An 8 kg wire feeder has to ride on the side of a welding robot's turning housing. The housing has a flat upright pad 92 mm across, with four M8 threads at 56 mm square; take its centre as datum. The feeder's centre belongs at x = -155, y = 165 mm, turned 42° anticlockwise, on a foot of 260 x 250 mm with clearance holes for M6 screws at 230 x 228 mm. Its centre of mass lies about 90 mm off the mounting plane, and the torch cable, 240 mm from the feeder's centre along its turned x axis, may pull with 100 N square to that plane. Forty brackets a year.

Pad and feeder foot are parallel, so a flat plate joins them without a bend. It is laser-cut from 6 mm S235.

Under the feeder it is a rectangle of 310 x 260 mm, turned by 42°, which supports the whole foot. Toward the pad it steps in to a neck about 148 mm wide, which tapers to a 52 mm radius around the four 9 mm holes. The plate is weakest at the pad's rim, where it is about 126 mm wide. There the cable's pull makes 100 N x 0.18 m = 18 N m and the feeder's weight 7 N m, together about 33 MPa. The pull also twists the plate with 100 N x 0.24 m = 24 N m, which adds 16 MPa of shear. That leaves ample room for jolts when the arm swings.

The feeder's M6 screws thread straight into the plate, whose 6 mm give one full diameter of thread, so no nuts are needed behind it, close to the housing.

CAD program (CadQuery, mm):

```python
"""Feeder bracket."""

import math
import cadquery as cq


def polar(radius, angle, x=0, y=0):
    return x + radius * math.cos(math.radians(angle)), y + radius * math.sin(math.radians(angle))


def corners(dx, dy, x=0, y=0):
    return [(x + i * dx / 2, y + j * dy / 2) for i, j in ((-1, -1), (1, -1), (1, 1), (-1, 1))]


CLEAR = {3: 3.4, 4: 4.5, 5: 5.5, 6: 6.6, 8: 9, 10: 11, 12: 13.5, 16: 17.5, 20: 22}
TURRET = dict(feeder_pad=(-70, 400), feeder_screws=corners(56, 56))
FEEDER = dict(size=(300, 200, 170), at=(-225, 565), angle=42, plate=6, screws=corners(230, 228))


def oblong(a, ra, b, rb):
    """Two circles and their common tangents."""
    way = math.degrees(math.atan2(b[1] - a[1], b[0] - a[0]))
    off = math.degrees(math.acos((ra - rb) / math.dist(a, b)))
    return (
        cq.Workplane("XY")
        .moveTo(*polar(ra, way + off, *a))
        .threePointArc(polar(ra, way + 180, *a), polar(ra, way - off, *a))
        .lineTo(*polar(rb, way - off, *b))
        .threePointArc(polar(rb, way, *b), polar(rb, way + off, *b))
        .close()
    )


seat_at = (FEEDER["at"][0] - TURRET["feeder_pad"][0], FEEDER["at"][1] - TURRET["feeder_pad"][1])
FEEDER_SEAT = cq.Plane(origin=(*seat_at, 0), xDir=(*polar(1, FEEDER["angle"]), 0), normal=(0, 0, 1))

length, wide = FEEDER["size"][0] + 10, FEEDER["size"][1] + 60
plate = FEEDER["plate"]

bracket = (
    cq.Workplane(FEEDER_SEAT)
    .rect(length, wide)
    .extrude(plate)
    .edges("|Z")
    .fillet(15)
    .union(oblong((0, 0), 52, seat_at, 100).extrude(plate))
)
bracket = bracket.cut(
    cq.Workplane("XY").pushPoints(TURRET["feeder_screws"]).circle(CLEAR[8] / 2).extrude(plate)
)
bracket = bracket.cut(
    cq.Workplane(FEEDER_SEAT).pushPoints(FEEDER["screws"]).circle(6 / 2).extrude(plate)
)

result = bracket
```
